Left-hand pivot and end stop for a small lid on a garden robot. Datum: the hinge axis, in the plane of the fixing screws; x forward, y up, z toward the lid's middle.

- Base: a floor at y -13.4, with a round plinth 11 mm across at x 30 that rises to -10.9. Two 2.9 x 9.5 mm tapping screws come up through it at x 0 and x 30.
- Lid lug: a plate with a 5.3 mm bore, between z 3.4 and 7.0. With the lid shut it reaches down to y -6.8 under the axis, and to y -4.3 from x 6 forward. It must turn freely without grease.
- The lid opens 96 degrees. A tooth on the lug then presents a flat face from (7.4, -4.8) to (9.2, -8.3), which must be stopped there.
- Load: 30 N on the open lid's tip, 173 mm from the axis, shared by two such pivots.
- Rain, dust and sun when open.
- 50,000 a year.

Acetal runs dry against the lid's plastic and is stiff enough for a pin, so pin, cheek and stop are one moulding and the hinge needs no metal axle. Plain acetal turns brittle in the sun, so it must be a black grade stabilised against ultraviolet, and for the pin's sake it has 25% of glass fibre.

The pin is about 5 mm in diameter, leaving 0.3 mm or more in the lug's bore, and it reaches just past the lug. Beside it stands the stop, its face shaped to the tooth's open position so that they meet flat. Half of 30 N × 173 mm is 2.6 N·m. At a 9.6 mm lever that is 270 N, and over about 14 mm² it presses with roughly 20 MPa. The pin takes slightly more, about 280 N, 2.2 mm out from the cheek. That bends its root to some 50 MPa, and the lug's bore leaves no room for a thicker pin. Plain acetal yields at about 65, but at only some 45 once the sun has heated it to 60 °C. With 25% of coupled glass fibre it holds about 130, and some 90 at 60 °C, which is 1.8 times that plain bending stress. Acetal cracks first at sharp inner corners, so pin and stop rise from the cheek with a radius of 0.3 mm, which fits in the 0.4 mm gap beside the lug. So small a radius still about doubles the stress at the skin of the pin's root, to some 100 MPa. In bending, the glass-filled grade breaks at about 180, and at some 125 at 60 °C, which leaves only 1.25 times. So before release, first mouldings must be loaded on pin and stop at 60 °C until they break. The designer of the right-hand pivot, which carries the other half of the load, is asked for the same material and radii.

Glass makes the pin rub harder on the lid's plastic. But friction acts at a radius of only 2.5 mm, and the hand at 173 mm: even with a coefficient of 0.4, the hand feels under 1% of the load on the pin, so the lid still turns freely without grease. The pin's mould is polished, so that fewer fibres lie bare and wear the bore.

The cheek is 6 mm thick and stands on the floor and on the plinth. The screws are 30 mm apart, so the stop's moment becomes a modest pull on them. Solid, the cheek would sink, so it is hollowed from the outer side behind walls of about 2.4 mm. Two pins on slides core the screw holes.

CAD program (build123d, mm):

```python
"""Left hinge block, in black acetal with 25% of glass fibre."""

import math
from build123d import *

DRAFT = 1
LOW_DRAFT = 0.75
SMALL_PILOT = 2.3
WELL_Z = 223
HINGE_X, HINGE_Z, HINGE_Y, HINGE_PIN, HINGE_WIDTH, HINGE_REACH, HINGE_STEP, LID_OPEN = -236, 236.4, 35, 5, 6, 30, 2.5, 96
HINGE_ROOT = 0.3  # the radius at the roots of pin and stop, which stays within the gap beside the lid's lug
LUG_T = 3.6
TOOTH_R = 12.4
TOOTH_ANGLE = 222
TOOTH_ROOT_R, TOOTH_ROOT_ANGLE = 8.8, 231  # a blunt tooth, which bears on its stop and hardly bends


def slope(degrees):
    return math.tan(math.radians(degrees))


def polar(r, angle, x=0, y=0):
    return x + r * math.cos(math.radians(angle)), y + r * math.sin(math.radians(angle))


def outline(corners, grow=0, z=0):
    """The closed sketch through corners (x, y, radius) at height z, set outward by grow."""
    points, count = [Vector(c[0], c[1], z) for c in corners], len(corners)
    sense = math.copysign(1, sum(a.X * b.Y - b.X * a.Y for a, b in zip(points, points[1:] + points[:1])))
    sides = [points[(k + 1) % count] - points[k] for k in range(count)]
    ways = [side.normalized() for side in sides]
    turns = [math.atan2(ways[k - 1].cross(ways[k]).Z, ways[k - 1].dot(ways[k])) for k in range(count)]
    wanted = [min((c[2] if len(c) > 2 else 0) * abs(math.tan(turns[k] / 2)), sides[k].length, sides[k - 1].length) for k, c in enumerate(corners)]
    fits = [min(1, 0.96 * sides[k].length / max(wanted[k] + wanted[(k + 1) % count], 1e-6)) for k in range(count)]
    arcs = []
    for k, point in enumerate(points):
        before, after, half = ways[k - 1], ways[k], abs(math.tan(turns[k] / 2))
        out = [Vector(w.Y, -w.X) * sense for w in (before, after)]
        corner = point + (out[0] + out[1]) * (grow / (1 + out[0].dot(out[1])))
        reach = wanted[k] and max(wanted[k] * min(fits[k], fits[k - 1]) + grow * sense * math.tan(turns[k] / 2), 0.3 * half)
        arcs.append((corner - before * reach, corner + after * reach, before, reach))
    edges = []
    for k, (start, end, way, reach) in enumerate(arcs):
        if reach:
            edges.append(Edge.make_tangent_arc(start, way, end))
        edges.append(Edge.make_line(end, arcs[(k + 1) % count][0]))
    return Wire(edges)


def stack(plan, *levels):
    """A ruled loft of a plan through levels (z, grow), or (z, grow, a plan of its own)."""
    return Solid.make_loft([outline(own[0] if own else plan, grow, z) for z, grow, *own in levels], ruled=True)


def drafted(plan, tip, root, grow=0, at=None, draft=DRAFT):
    """An extrusion that widens from tip to root, and has the plan's size at the height at (the tip's, if not given)."""
    rate = math.copysign(slope(draft), root - tip)
    return stack(plan, *((z, grow + rate * (z - (tip if at is None else at))) for z in (tip, root)))


def spun(profile, x=0, y=0):
    """A revolve of the corners (r, z, radius) about the upright through x, y."""
    return Pos(x, y) * Solid.revolve(Plane.XZ * Face(outline(profile)), 360, Axis.Z)


def pin(x, y, d, z0, z1):
    return Solid.make_cylinder(d / 2, abs(z1 - z0), Plane((x, y, min(z0, z1))))


def post(x, y, d, tip, root, draft=LOW_DRAFT):
    """A boss, or a cored hole, that is d across at its tip."""
    return spun([(0, tip), (d / 2, tip), (d / 2 + slope(draft) * abs(root - tip), root), (0, root)], x, y)


def boss(x, y, d, tip, floor, radius=1):
    """A boss that is d across at its tip, and stands on a floor with a fillet."""
    root, under = d / 2 + slope(LOW_DRAFT) * abs(floor - tip), floor - math.copysign(1, tip - floor)
    return spun([(0, tip), (d / 2, tip), (root, floor, radius), (root + radius + 0.1, floor), (root + radius + 0.1, under), (0, under)], x, y)


def footed(plan, tip, floor, radius, at, draft=DRAFT):
    """A drafted extrusion that stands on a floor with a fillet, drawn in steps of 15 degrees."""
    way, turns = math.copysign(1, tip - floor), [math.radians(15 * k) for k in range(7)]
    flare = [(floor + way * radius * (1 - math.sin(turn)), radius * (1 - math.cos(turn))) for turn in turns]
    return stack(plan, *((z, grow + way * (at - z) * slope(draft)) for z, grow in [(tip, 0), *flare, (floor - way, radius)]))


def pilot(x, y, d, mouth, end):
    """The cored hole for a tapping screw: d across where the thread bites, 4 mm in."""
    return post(x, y, d - 2 * slope(LOW_DRAFT) * (abs(end - mouth) - 4), end, mouth + math.copysign(1, mouth - end))


def put(*solids):
    add(list(solids), clean=False)


def cut(*solids):
    add(list(solids), clean=False, mode=Mode.SUBTRACT)


HINGE_SCREWS = [(HINGE_X + reach, s * HINGE_Y, WELL_Z + rise) for s in (1, -1) for reach, rise in ((0, 0), (HINGE_REACH, HINGE_STEP))]


def hinge_pilots(beyond=0):
    """In a hinge block's own axes: x forward, y up from the pin."""
    return [Rot(X=-90) * pilot(x - HINGE_X, 0, SMALL_PILOT, z - HINGE_Z, z - HINGE_Z + 7.8).fuse(pin(x - HINGE_X, 0, SMALL_PILOT, z - HINGE_Z - beyond - 0.5, z - HINGE_Z - 0.4)) for x, _, z in HINGE_SCREWS[:2]]


def hinge_block(inward):
    """A cheek on two screws; from its inner face stand the hinge pin and the stop for the lid's tooth."""
    floor, step, half = WELL_Z - HINGE_Z, HINGE_REACH - 7, HINGE_WIDTH / 2
    side = [(-3.1, floor), (step, floor), (step, floor + HINGE_STEP), (HINGE_REACH + 3.2, floor + HINGE_STEP), (HINGE_REACH + 3.2, floor + 12, 2), (12, floor + 12, 8), (1.5, 3.8, 3), (-3.6, 3.8, 3)]
    face = [polar(TOOTH_ROOT_R, TOOTH_ROOT_ANGLE + LID_OPEN), polar(TOOTH_R, TOOTH_ANGLE + LID_OPEN)]
    hollow = [(3.3, floor + 2.4, 1), (step - 2.4, floor + 2.4, 1), (step - 2.4, floor + 4.9, 1), (HINGE_REACH - 3.5, floor + 4.9, 1), (HINGE_REACH - 3.5, floor + 9.4, 1),
              (12, floor + 9.4, 4), (3.3, 0.8, 1)]
    reach = half + LUG_T + 0.6
    with BuildPart() as block:
        put(drafted(side, inward * half, -inward * half, at=0, draft=0.6), boss(0, 0, HINGE_PIN - 0.1, inward * reach, inward * half, HINGE_ROOT),
            footed([*face, (15, face[1][1], 1), (15, face[0][1], 1)], inward * reach, inward * half, HINGE_ROOT, at=inward * (half + 2), draft=0.6))
        cut(drafted(hollow, 0.5 * inward, -inward * (half + 1)), post(0, 0, 2.4, inward * half, -inward * (half + 1)), *hinge_pilots())
    return block.part


with BuildPart() as block:
    put(hinge_block(1))

result = block.part
```
